Several flat pieces in a drone stand over one another at the same distance: a circuit board over a second board, a battery tray over the hub, and a camera plate over its support. One kind of distance piece is to serve in all these places.

Requirements:
- 23 mm between the two faces that it parts.
- An M3 screw with a dry thread-lock patch enters from each end on the common axis, through a 3.2 or 3.4 mm hole, and reaches up to 6.6 mm in.
- Highest load: six pieces carry 8 kg of batteries at 4 g, so 8 × 9.81 × 4 / 6 = 52 N along each.
- It must not work loose or corrode outdoors, and should be light.
- 16 in each aircraft and 25 aircraft a year: 400 pieces.

A round pillar with a thread in each end does the whole job; the patches on the screws keep it from working loose. I turn it from 6061 bar and part it off, then anodise it against weather.

The length of 23 mm is the only size that the stack depends on. The outside of 7 mm leaves a 2 mm wall round the M3 thread and a face wider than the screw holes. At the threads the section is π/4 × (7² − 3²) = 31 mm², so 52 N makes less than 2 MPa; the screws set the diameter, not the load.

Each thread is 8 mm deep, 1.4 mm more than the longest screw needs. The 2.5 mm tapping hole runs right through, so the tap's chips can fall out. Both rims have a 0.3 mm chamfer. A piece weighs about 2 g.

CAD program (CadQuery, mm):

```python
"""Spacer."""

import cadquery as cq

LEAD_IN = 0.3
SPACER_D = 7
SPACER_L = 23
SPACER_THREAD = 8

spacer = (
    cq.Workplane("XY")
    .circle(SPACER_D / 2)
    .extrude(SPACER_L)
    .edges("%CIRCLE")
    .chamfer(LEAD_IN)
    .faces(">Z")
    .workplane()
    .hole(2.5)
    .faces(">Z")
    .workplane()
    .hole(3, SPACER_THREAD)
    .faces("<Z")
    .workplane()
    .hole(3, SPACER_THREAD)
)

result = spacer
```
